A hand press's ram, 21.94 mm in diameter, slides 120 mm through this guide and reaches up to 130 mm below it. The iron housing offers a 28 mm bore 45 mm deep, with a flat seat round its top inside a 38 mm recess; measured from that seat, a 30 mm collar on the ram lands 3 mm above, and an 8 × 38 mm upright key comes in from the back, centred 22 mm below, and passes through to the ram. The collar normally lands lightly but can be forced down with 35 kN; expect oil, some dust and 2,000 pieces a year.

The guide should be long, because the ram's end stands far below it. I use the whole bore plus the flange, 48 mm, about twice the ram's diameter. Tin bronze runs well on steel with little oil, and the shape is turned from bar.

The outside is 0.06 mm larger than the housing's bore and presses in, with a tapered lead-in 1.5 mm long. The bore is cut at 22.04 mm, since pressing closes it by about 0.04. That leaves 0.06 mm of play on the ram.

A 34 mm flange, 3 mm thick, takes the collar's full 30 mm. If 35 kN all went through the flange's root, the shear would be 35,000 / (π × 28 × 3) = 133 MPa. The press fit's grip takes a share, but the flange may still set, so this is the weak spot.

A milled window 9 × 39 mm lets the key through with 0.5 mm clear all round, so the housing holds the key and the bush carries none of its torque.

The part in CadQuery (millimetres):

```python
"""Ram bush."""

import cadquery as cq

EDGE = 0.5
PRESS_FIT = 0.06
FLOOR_H = 45
RAM_D = 22
RAM_BUSH = (RAM_D, 28, FLOOR_H, 34)
BUSH_FLANGE_H = 3
BUSH_CLOSE = 0.04  # the bores are cut wider, since they close when pressed in
KEY_W = 8
KEY_L = 38
KEY_AT = 23
WINDOW_W, WINDOW_L = KEY_W + 1, KEY_L + 1


def make_bush(bore, seat, length, flange):
    """The flange bears on z = 0."""
    r, out = (bore + BUSH_CLOSE) / 2, (seat + PRESS_FIT) / 2
    return (
        cq.Workplane("XZ")
        .polyline([(r, -length), (out - EDGE, -length), (out, 1.5 - length), (out, 0), (flange / 2, 0), (flange / 2, BUSH_FLANGE_H), (r, BUSH_FLANGE_H)])
        .close()
        .revolve(360, (0, 0, 0), (0, 1, 0))
    )


window = (
    cq.Workplane("XZ")
    .center(0, KEY_AT - FLOOR_H)
    .slot2D(WINDOW_L, WINDOW_W, 90)
    .extrude(-RAM_D)
)

result = make_bush(*RAM_BUSH).cut(window)
```
